The duct leads filtered air from a robot vacuum's removable dust bin up into its blower. Datum: the blower's upright axis, and the bay's floor as z = 0; y points to the bin.

- Bin port: 34 × 14 mm, middle at x = 0, z = 11.5, in a wall that leans away from the duct by its draft, from y = 38.2 at z = 20.5 to y = 38.4 at z = 2.5. A 3.2 mm foam gasket between needs 1.2 mm of squeeze.
- Blower inlet: face at z = 24.5, with a collar 26.6 across that hangs 2.5 below it. A foam ring, 34 outside, 27 bore and 4 thick, needs about 1 mm of squeeze.
- Support: two bosses for 2.9 mm screws at (−26, 21) and (27, 15), tops at z = 9.
- Suction: 4 kPa.
- With the bin out, a finger of 12 mm must not reach the impeller.
- 60,000 a year.

Air has to turn from level to upright in little height, so the duct is a flat box with a side mouth and a round opening in its roof. It is moulded in ABS, and a single slide through the mouth cores the whole passage.

The passage starts at the port's 34 × 14 mm and runs 50.9 mm back, to just past the blower's opening. Walls are 2 mm above and below. The mouth's face, which the slide forms, leans with the bin's wall, from y = 36.2 at its top to 36.4 at its foot. That leaves the gasket 2 mm all round, and squeezes it by the 1.2 mm it needs. A face drafted from y = 36 at its top to 35.8 at its foot would lean the other way and leave 2.2 to 2.6 mm, a squeeze of only 1.0 to 0.6 mm. Round the opening a ring stands 1.1 mm up and seats the foam with 2.9 mm left for it.

The opening is 26 mm across, with a cross of 2 mm bars. Each quarter passes nothing thicker than about 9.6 mm, which keeps the finger out, and 430 mm² stay open against the port's 470. Two ears, 2 mm thick, sit on the bosses. The mould's halves part level with the ears' tops, and the box narrows from there both up and down. If it narrowed downward all the way from its roof, its side would overhang each ear by 0.1 mm and catch the upper half of the mould. The gate is on the closed end, away from both seals.

The part in FreeCAD (millimetres):

```python
"""Fan duct, in the robot's coordinates: the brief's datum lies at x = -62, y = 65, z = 22."""

import math
import FreeCAD as App
import Part
from FreeCAD import Vector

DRAFT = 0.6
WALL = 2
COVE = WALL / 2
CLEAR = 3.2
PORT, PORT_Z = (34, 14), 33.5
BLOWER = (-62, 65)
DUCT_SCREWS, DUCT_EAR_Z = ((-88, 86), (-35, 80)), 31
BIN_WING, BIN_Z = 103, (22.2, 61)       # the bin's wall at its top, from where it leans away by its draft; the bin's foot and top


def lean(length, draft=DRAFT):
    return abs(length) * math.tan(math.radians(draft))


def rect(x0, x1, y0, y1, z):
    return Part.makePolygon([Vector(x0, y0, z), Vector(x1, y0, z), Vector(x1, y1, z), Vector(x0, y1, z), Vector(x0, y0, z)])


def prism(x0, x1, y0, y1, start, end, draft=DRAFT):
    """An upright block from start to end, narrowing by the draft."""
    d = lean(end - start, draft)
    return Part.makeLoft([rect(x0, x1, y0, y1, start), rect(x0 + d, x1 - d, y0 + d, y1 - d, end)], True, True)


def port_outline(x, y, margin):
    """The port's rounded outline, upright at y."""
    w, h, r = PORT[0] / 2 + margin, PORT[1] / 2 + margin, 2 + margin
    k = r * (1 - math.sqrt(0.5))

    def at(u, v):
        return Vector(x + u, y, PORT_Z + v)

    return Part.Wire([edge.toShape() for edge in (
        Part.LineSegment(at(-w + r, -h), at(w - r, -h)),
        Part.Arc(at(w - r, -h), at(w - k, -h + k), at(w, -h + r)),
        Part.LineSegment(at(w, -h + r), at(w, h - r)),
        Part.Arc(at(w, h - r), at(w - k, h - k), at(w - r, h)),
        Part.LineSegment(at(w - r, h), at(-w + r, h)),
        Part.Arc(at(-w + r, h), at(-w + k, h - k), at(-w, h - r)),
        Part.LineSegment(at(-w, h - r), at(-w, -h + r)),
        Part.Arc(at(-w, -h + r), at(-w + k, -h + k), at(-w + r, -h)),
    )])


def ear(at, r, root):
    """A lug round a screw, reaching to x = root in the duct's wall."""
    x, y = at
    out = math.copysign(r, x - root)
    a, b = Vector(x, y - r, DUCT_EAR_Z), Vector(x, y + r, DUCT_EAR_Z)
    c, d = Vector(root, y + r, DUCT_EAR_Z), Vector(root, y - r, DUCT_EAR_Z)
    outline = Part.Wire([
        Part.Arc(a, Vector(x + out, y, DUCT_EAR_Z), b).toShape(),
        Part.LineSegment(b, c).toShape(),
        Part.LineSegment(c, d).toShape(),
        Part.LineSegment(d, a).toShape(),
    ])
    return Part.Face(outline).extrude(Vector(0, 0, WALL))


DUCT_TOP = PORT_Z + PORT[1] / 2 + WALL
SEAL_SEAT = DUCT_TOP + 1.1


def grating(x, y, d, depth):
    """A round opening with a cross of bars."""
    opening = Part.makeCone(d / 2, d / 2 - lean(depth), depth, Vector(x, y, DUCT_TOP), Vector(0, 0, -1))
    reach = d / 2 + 1
    for w, h in ((reach, 1), (1, reach)):
        opening = opening.cut(prism(x - w, x + w, y - h, y + h, DUCT_TOP, DUCT_TOP - depth, -DRAFT))
    return opening


x, y = BLOWER

# The mould's halves part level with the ears' tops, and the box narrows from there both ways
box = (x - PORT[0] / 2 - 2.2, x + PORT[0] / 2 + 2.2, y - 17, y + 37)
part = prism(*box, DUCT_EAR_Z + WALL, DUCT_TOP)
part = part.fuse(prism(*box, DUCT_EAR_Z + WALL, PORT_Z - PORT[1] / 2 - WALL))
part = part.cut(prism(x - 25, x + 25, BIN_WING - 2, BIN_WING + 5, BIN_Z[1], BIN_Z[0]))       # the mouth's face leans with the bin's wall, 2 from it
part = part.multiFuse([ear(at, 3.4, x + math.copysign(PORT[0] / 2 + 1, at[0] - x)) for at in DUCT_SCREWS])

start, end = BIN_WING - 1.5, y - 14.6
port = Part.makeLoft([port_outline(x, start, 0), port_outline(x, end, -lean(end - start))], True, True)
port = port.makeFillet(COVE, [e for e in port.Edges if e.CenterOfMass.y < end + 0.01])
part = part.cut(port)

height = SEAL_SEAT - DUCT_TOP
seat = Part.makeCone(16.7, 16.7 - lean(height), height, Vector(x, y, DUCT_TOP))
seat = seat.cut(Part.makeCone(13.3, 13.3 + lean(height), height, Vector(x, y, DUCT_TOP)))
part = part.fuse(seat)
part = part.cut(grating(x, y, 26, 3))       # keeps a finger from the impeller while the bin is out
for at in DUCT_SCREWS:
    part = part.cut(Part.makeCylinder(CLEAR / 2, WALL + 2, Vector(at[0], at[1], DUCT_EAR_Z - 1)))

result = part.removeSplitter()
Part.show(result)
```
